A race quadcopter of 182 g lands on two upright skids, which also guard the sides of a battery 60 mm long and 12 mm thick; 2,000 skids are needed a year. Heights are from the ground and x from the craft's centre. Each skid hangs from a plate whose underside is at 15 mm and which is 1.5 mm thick, with a tongue 8 mm wide centred on x = 0 and flat wings from 9.4 to 21 mm either side. Above it the frame continues to 21 mm and offers a pocket 2.2 mm wide on each side of a 5.6 mm lobe; the arms close the pocket beyond |x| = 7.7. The skid must stay put in rough landings on grass and be light.

The 2.2 mm pocket leaves 0.1 mm on each face of a 2 mm sheet, so I rout the skid from 2 mm phenolic laminate and let the frame hold it without glue or screws.

A slot 1.6 mm high takes the 1.5 mm tongue. Two horns, from 3 to 7.6 mm either side of centre, rise to 21 mm and fill the pockets. Each horn overhangs the tongue by 1 mm, and that is what the skid hangs on. The slot needs a cutter of about 1.2 mm to finish both flanks.

Upward landing loads take another way: the top edge outside the horns bears up against the plate's wings, so the thin necks beside the slot are spared these. A sideways push at the ground does bend the necks, with a lever of about 16 mm. The two are each 2.8 mm wide and 2 mm thick, a section modulus of 3.7 mm³ together, and at a bending strength of about 100 MPa they break at some 23 N, 13 times the craft's weight. They are the skid's weak spot, so sideways landings on grass must be tried on the first craft before the rest are routed.

The outline is widest at 10 mm height and draws in by 3.8 mm at each end toward the ground. The ends thus stand at 69° to the ground: they push through loose grass, but are too steep to ride over a tuft or a rut and can catch there. It is set 1.7 mm forward. Three 7 mm holes at 12 mm pitch save about 0.3 g.

The model, in CadQuery:

```python
"""Cage side, the skid, drawn lying flat: x to the nose from the craft's centre, y up from the ground, z through the sheet.
Hangs on a tongue of the bottom plate; its horns are shut in the frame's pockets, and its shoulders take the upward load of a landing."""

import cadquery as cq

CAGE_H, PLATE_T, ARM_T = 15, 1.5, 3
ARM_Z = CAGE_H + PLATE_T
DECK_Z = ARM_Z + ARM_T
TOP_Z = DECK_Z + PLATE_T
ROUTED_R = 1  # usual corner radius of a routed outline
TONGUE_W = 8
CAGE_X = 1.7
SIDE_T = 2
SIDE_FOOT, SIDE_WAIST, SIDE_SHOULDER = 22.6, (26.4, 10), 21
SIDE_HOLE_D, SIDE_HOLE_PITCH, SIDE_HOLE_Z = 7, 12, 6.2
HORN_OUT = 7.6
HORN_IN = 3
SLOT_W = PLATE_T + 0.1


def rounded_sheet(corners, thickness):
    """A sheet with its outline through corners (x, y, radius)."""
    sheet = cq.Workplane("XY").polyline([c[:2] for c in corners]).close().extrude(thickness)
    for x, y, r in corners:
        if r:
            sheet = sheet.edges(cq.selectors.NearestToPointSelector((x, y, thickness / 2))).fillet(r)
    return sheet


waist, waist_z = SIDE_WAIST
skid = [(SIDE_FOOT, 0, ROUTED_R), (waist, waist_z, 2), (SIDE_SHOULDER, CAGE_H, 2)]
horn = [(HORN_OUT, CAGE_H, 0.8), (HORN_OUT, TOP_Z, 0.5), (HORN_IN, TOP_Z, 0.5), (HORN_IN, ARM_Z - 0.5, 0)]
front, rear = ([(CAGE_X + way * x, z, r) for x, z, r in skid] + [(way * x, z, r) for x, z, r in horn] for way in (1, -1))

tongue_slot = (
    cq.Workplane("XY")
    .center(0, CAGE_H + PLATE_T / 2)
    .slot2D(TONGUE_W + SLOT_W, SLOT_W)
    .extrude(SIDE_T)
)
holes = (
    cq.Workplane("XY")
    .center(CAGE_X, SIDE_HOLE_Z)
    .rarray(SIDE_HOLE_PITCH, 1, 3, 1)
    .circle(SIDE_HOLE_D / 2)
    .extrude(SIDE_T)
)

result = rounded_sheet(front + rear[::-1], SIDE_T).cut(tongue_slot).cut(holes)
```
